At the output end of a small servo motor, this piece centres the motor in the machine and carries the shaft's fixed bearing and oil seal. Measured rearward from the housing's flange face, it enters a 35 mm H6 bore that narrows between 4.4 and 5.4 mm to 34.4 mm and ends on a ledge at 8.3 mm with three M2.5 threads on radius 14.3 mm; it presents a 30 h7 pilot, 3 mm high, and holds an 8 x 17 x 4 seal flush with the pilot's end, an 8 x 19 x 6 bearing starting at 2.5 mm, a 32.5 x 1 O-ring, and a retainer plate with three M2 screws on radius 12 mm midway between the others. A circlip 14 mm across must pass from the front, no screw head may stand beyond the flange face, and the bearing brings 191 N radially and 58.8 N axially; 50,000 are needed a year.

Pilot, seal seat and bearing seat belong in one piece, so that the shaft runs true to the machine. It is die-cast in A380 and turned from both sides.

The bearing seat is 5.8 mm deep for a 6 mm ring, which therefore stands proud and is always clamped by the retainer. Between seal and bearing a lip takes the outward thrust; its 15.6 mm hole lets the circlip through.

The O-ring groove is 32.8 mm across. In the 34.4 mm bore that leaves 0.8 mm for the 1 mm cord, a squeeze of 20 %. The M2.5 screws must sit inside this ring, so their 5.1 mm pockets cut into the pilot's rim, and their flat floors at 3.9 mm give sealing washers a seat.

Six cored pockets between the screws thin the thick ring, with 4° of draft and rounded floors. The M2 threads are blind and 4.5 mm deep.

CAD program (FreeCAD, mm):

```python
"""Front bracket."""

import math
import FreeCAD as App
import Part
from FreeCAD import Vector

BORE = 35  # H6
SEALING_BORE, SEALING_BORE_X = 34.4, 5.4  # the front O-ring passes the mouth freely, and meets a ramp inside
RAMP_L = 1  # under 20 degrees, before the O-ring's bore
EDGE = 0.3  # lead-ins and broken edges
CAST_R = 0.8  # at the floor of cored pockets
SPIGOT_PLAY = 0.03  # on the diameter: turned f6 in H6
PILOT_D = 30  # h7
PILOT_H = 3
PILOT_RELIEF_W, PILOT_RELIEF_D = 0.5, 29.7  # at its root
FRONT_RECESS = 0.1  # its face lies under the flange face
FRONT_SCREW_R = 14.3
FRONT_SCREW_ANGLES = (90, 210, 330)
POCKET_D = 5.1
POCKET_FLOOR_X = 3.9
M25_CLEAR = 2.9
FRONT_GROOVE_X, FRONT_GROOVE_D = 5.9, 32.8
SEALING_PLAY = 0.1  # on the diameter, beside that groove
LIP_D = 15.6  # between seal and bearing
KIDNEY_R = 13.2  # cored pockets between the screws
KIDNEY_W = 2.8  # at the floor
KIDNEY_FROM, KIDNEY_ARC = 24, 18  # degrees from a screw
KIDNEY_FLOOR_X = 2
KIDNEY_DRAFT = 4
SEAL_D, SEAL_W = 17, 4
ORING_GROOVE_W = 1.3
FRONT_BEARING = (8, 19, 6, 11.5)  # 698: bore, outside, width, over the inner ring
FRONT_BEARING_X = 2.5
RETAINER_X = FRONT_BEARING_X + FRONT_BEARING[2]
BEARING_NIP = 0.2  # the outer ring, up to 0.12 under width, always stands proud, so the retainer clamps it
LEDGE_X = RETAINER_X - BEARING_NIP
RETAINER_SCREW_R = 12
RETAINER_SCREW_ANGLES = [a + 60 for a in FRONT_SCREW_ANGLES]
RETAINER_THREAD_L, RETAINER_DRILL_L = 4.5, 5.2
TAP_DRILL = {2: 1.6, 2.5: 2.05, 3: 2.5}
ORIGIN, UP, DOWN = Vector(0, 0, 0), Vector(0, 0, 1), Vector(0, 0, -1)


def slope(degrees):
    return math.tan(math.radians(degrees))


def polar(radius, angle):
    return radius * math.cos(math.radians(angle)), radius * math.sin(math.radians(angle))


def section(*points):
    """A half section through (radius, z) points, to be revolved about z."""
    return Part.Face(Part.makePolygon([Vector(x, 0, z) for x, z in points + points[:1]]))


RETAINER_SCREWS = [polar(RETAINER_SCREW_R, a) for a in RETAINER_SCREW_ANGLES]


def kidneys(mouth=LEDGE_X):
    """The front bracket's cored pockets, open to the rear."""
    r, floor = KIDNEY_R, KIDNEY_W / 2
    half = floor + (mouth - KIDNEY_FLOOR_X) * slope(KIDNEY_DRAFT)
    pocket = section((r - floor, KIDNEY_FLOOR_X), (r + floor, KIDNEY_FLOOR_X), (r + half, mouth), (r - half, mouth)).revolve(ORIGIN, UP, KIDNEY_ARC)
    # a half cone rounds each end
    place = Vector(r, 0, KIDNEY_FLOOR_X)
    end = Part.makeCone(floor, half, mouth - KIDNEY_FLOOR_X, place, UP, 180)
    pocket = pocket.multiFuse([end.rotated(place, UP, 180), end.rotated(ORIGIN, UP, KIDNEY_ARC)]).removeSplitter()
    pocket = pocket.makeFillet(CAST_R, [e for e in pocket.Edges if abs(e.CenterOfMass.z - KIDNEY_FLOOR_X) < 1e-4])
    return [pocket.rotated(ORIGIN, UP, a + turn) for a in FRONT_SCREW_ANGLES for turn in (KIDNEY_FROM, -KIDNEY_FROM - KIDNEY_ARC)]


r, pilot, seal, seat = (BORE - SPIGOT_PLAY) / 2, PILOT_D / 2, SEAL_D / 2, FRONT_BEARING[1] / 2
land, land_x, drill = (SEALING_BORE - SEALING_PLAY) / 2, SEALING_BORE_X - 2 * SEALING_PLAY, TAP_DRILL[2] / 2
groove, relief_x = (FRONT_GROOVE_X, FRONT_GROOVE_X + ORING_GROOVE_W), FRONT_RECESS - PILOT_RELIEF_W
profile = section((seal + EDGE, -PILOT_H), (pilot - EDGE, -PILOT_H), (pilot, EDGE - PILOT_H), (pilot, relief_x), (PILOT_RELIEF_D / 2, relief_x),
                  (PILOT_RELIEF_D / 2, FRONT_RECESS), (r, FRONT_RECESS), (r, land_x - RAMP_L), (land, land_x),
                  (land, groove[0]), (FRONT_GROOVE_D / 2, groove[0]), (FRONT_GROOVE_D / 2, groove[1]), (land, groove[1]),
                  (land, LEDGE_X - EDGE), (land - EDGE, LEDGE_X), (seat + EDGE, LEDGE_X), (seat, LEDGE_X - EDGE), (seat, FRONT_BEARING_X),
                  (LIP_D / 2, FRONT_BEARING_X), (LIP_D / 2, SEAL_W - PILOT_H), (seal, SEAL_W - PILOT_H), (seal, EDGE - PILOT_H))
# the seam starts at a screw, whose pocket removes it from the pilot
bracket = profile.rotated(ORIGIN, UP, FRONT_SCREW_ANGLES[0]).revolve(ORIGIN, UP, 360)
bracket = bracket.cut(kidneys())

holes = []
for a in FRONT_SCREW_ANGLES:
    place = Vector(*polar(FRONT_SCREW_R, a), POCKET_FLOOR_X)
    holes.append(Part.makeCylinder(POCKET_D / 2, POCKET_FLOOR_X + PILOT_H, place, DOWN))
    holes.append(Part.makeCylinder(M25_CLEAR / 2, LEDGE_X, place))
for x, y in RETAINER_SCREWS:
    holes.append(Part.makeCylinder(2 / 2, RETAINER_THREAD_L, Vector(x, y, LEDGE_X), DOWN))  # M2
    holes.append(Part.makeCylinder(drill, RETAINER_DRILL_L, Vector(x, y, LEDGE_X), DOWN))
    holes.append(Part.makeCone(drill, 0, drill / slope(59), Vector(x, y, LEDGE_X - RETAINER_DRILL_L), DOWN))

result = bracket.cut(holes).removeSplitter()
Part.show(result)
```
